On top of a pool robot a floating vane swings on a stainless pin, 3 mm across and 26 mm long. Design the bearing block that carries the pin and stops the vane's forward swing at about 130° from lying flat.

Datum is the pin's centre. The block sits in a pocket that reaches 9.3 mm back, 22.8 mm forward and 13.3 mm to each side. The floor is 5 mm down, but for the vane's groove, 21 mm wide and 10.8 mm down, which starts 12 mm forward and runs out at the back. The robot's crown passes 4.5 mm above the datum at the back and 9 mm at the front, and 0.5 mm lower along the pocket's sides; stay under it. Two 3.3 mm holes for 2.9 mm screws come up through the 2.2 mm floor, 18.3 mm forward and 8 mm to each side.

The vane's knuckle has a 10 mm radius and is 18 mm wide; behind it the vane must swing free. Someone will lift the robot by its vane: 60 N. Chlorinated water. 30,000 a year.

The block must hold a pin, take screws and survive a careless lift, all in one small piece. Moulded acetal does that: it is strong, holds a thread and does not swell. Chlorine is its weak spot, and slowly makes its surface brittle: blocks that have soaked in pool water with their screws in must still bear the 60 N before the series starts.

Two ears about 3 mm thick stand 19.4 mm apart, which leaves the knuckle 0.7 mm a side. The pin slides through 3.15 mm holes. The block is 25.6 mm wide, so the pocket's walls stop the pin from working out, with no clip.

A bridge across the front, from 14 mm forward of the pin, joins the ears, takes the screws and stops the vane. At 60 N each ear bends with 30 N x 14 mm; on a section of 3 x 12 mm that is about 6 MPa. Prying on the front edge loads each screw with some 160 N.

The top slopes with the crown. The bridge is cored from below to a 2 mm roof against sink marks. One side core forms both pin holes.

CAD program (CadQuery, mm):

```python
"""Tail cradle."""

import cadquery as cq

DRAFT, RIB_DRAFT = 1, 0.6
PILOT = 2.3
BOSS = 6.6
PILOT_DEPTH = 10.3
PIN_SLIP = 3.15
TAIL_X = -53
TAIL_Z = 163
CRADLE_BACK, CRADLE_BRIDGE, CRADLE_FRONT, CRADLE_SCREWS = -62, -39, -30.5, [(-34.7, 8), (-34.7, -8)]
CRADLE_Z, CRADLE_TOP, CRADLE_WIDTH, CRADLE_GAP = 158, (166.8, 171.4), 25.6, 19.2


# Carries the tail's pin, which the dome's pocket keeps in; its bridge is the forward stop. The origin is on the pivot
back, bridge, front = (x - TAIL_X for x in (CRADLE_BACK, CRADLE_BRIDGE, CRADLE_FRONT))
foot, (low, high), half = CRADLE_Z - TAIL_Z, (z - TAIL_Z for z in CRADLE_TOP), CRADLE_WIDTH / 2


def under(drop):
    """The space below the sloping top, lowered by drop."""
    return (
        cq.Workplane("XZ")
        .polyline([(back - 1, foot - 1), (front + 1, foot - 1), (front + 1, high - drop), (back - 1, low - drop)])
        .close()
        .extrude(2 * half, both=True)
    )


cradle = (
    cq.Workplane("XY", origin=((back + front) / 2, 0, foot))
    .placeSketch(cq.Sketch().rect(front - back, 2 * half).vertices().fillet(2))
    .extrude(high - foot, taper=RIB_DRAFT)
    .intersect(under(0))
)

# The gap between the arms narrows downward
gap_back, gap_front = back - 5, bridge + 0.2
gap = (
    cq.Workplane(cq.Plane(((gap_back + gap_front) / 2, 0, high + 1), (1, 0, 0), (0, 0, -1)))
    .rect(gap_front - gap_back, CRADLE_GAP + 0.4)
    .extrude(high - foot + 2, taper=RIB_DRAFT)
)

pocket = CRADLE_SCREWS[0][1] - BOSS / 2
hollow = (
    cq.Workplane("XY", origin=((bridge + front) / 2, 0, foot))
    .rect(front - bridge - 4, 2 * pocket)
    .extrude(high - foot, taper=DRAFT)
    .intersect(under(2))
)

pilots = (
    cq.Workplane("XY", origin=(0, 0, foot))
    .pushPoints([(x - TAIL_X, y) for x, y in CRADLE_SCREWS])
    .circle((PILOT + 0.1) / 2)
    .extrude(PILOT_DEPTH, taper=RIB_DRAFT)
)
pin = cq.Workplane("XZ").circle(PIN_SLIP / 2).extrude(2 * half, both=True)

result = cradle.cut(gap).cut(hollow).cut(pilots).cut(pin)
```
